- Holds the buzzer by which a crew finds a lost indoor drone. The sound should leave rearward, and dust should not fall straight onto the buzzer.
- Datum: centre of a 9 x 9 mm square hole in the drone's tail cover, on its top face. The cover is 1 mm thick.
- Buzzer: 6.5 mm across, 3.5 mm high, sound hole in its top, leads below. It must go in from underneath, with its bottom level with the cover's inner face.
- Two posts stand 14 mm apart, from 4.5 mm behind the datum; aerial arms 13 mm apart begin 7.5 mm behind it.
- No load beyond handling.
- 100 a year.

The buzzer points up but should be heard from behind, so the housing has to turn the sound. Above the buzzer lies a chamber 5.2 mm across, and from it a mouth 3 mm wide and 2.5 mm high opens through the rear face. The roof is closed against falling dust.

The buzzer's pocket is 6.9 mm across and 3.5 mm deep. The narrower chamber above leaves a shoulder, which stops the buzzer at the right height. With 0.2 mm of play a side it would drop out again, so a dab of glue at its side holds it, clear of the sound hole.

A square spigot of 8.6 mm fits the 9 mm hole with 0.2 mm a side and can't turn, so the mouth stays rearward. It is 1 mm deep, flush with the inside of the cover. The body, 9.8 mm wide, rests on the rim of the hole and clears the posts by 2.1 mm a side. The spigot is loose in the hole, so the housing is glued to the cover.

The hidden chamber would need cores in a mould. Powder printing in PA12 forms it in one piece, which comes out white or grey and is dyed black.

The part in CadQuery (millimetres):

```python
"""Buzzer housing. Stands on z = 0, with a square spigot below."""

import cadquery as cq

WALL = 1
FIT = 0.2  # play a side round the buzzer
BUZZER_D = 6.5
BUZZER_H = 3.5
HOUSING_W = 9.8
HOUSING_SPIGOT = 8.6
HOUSING_SIDE = [(-5, 0), (5, 0), (6.5, 6), (5, 11), (0.5, 11), (-2.5, 8.5)]

housing = (
    cq.Workplane("YZ")
    .polyline(HOUSING_SIDE)
    .close()
    .extrude(HOUSING_W / 2, both=True)
    .faces("<X or >X")
    .edges("not <Z")
    .chamfer(0.8)
)
spigot = cq.Workplane("XY").rect(HOUSING_SPIGOT, HOUSING_SPIGOT).extrude(-WALL)
buzzer = cq.Workplane("XY", origin=(0, 0, -WALL)).circle(BUZZER_D / 2 + FIT).extrude(BUZZER_H)

# sound chamber and its mouth
chamber = cq.Workplane("XY", origin=(0, 1, BUZZER_H - WALL)).circle(2.6).extrude(5)
mouth = cq.Workplane("XY", origin=(0, 5, 5.5)).box(3, 8, 2.5)

result = housing.union(spigot).cut(buzzer).cut(chamber).cut(mouth)
```
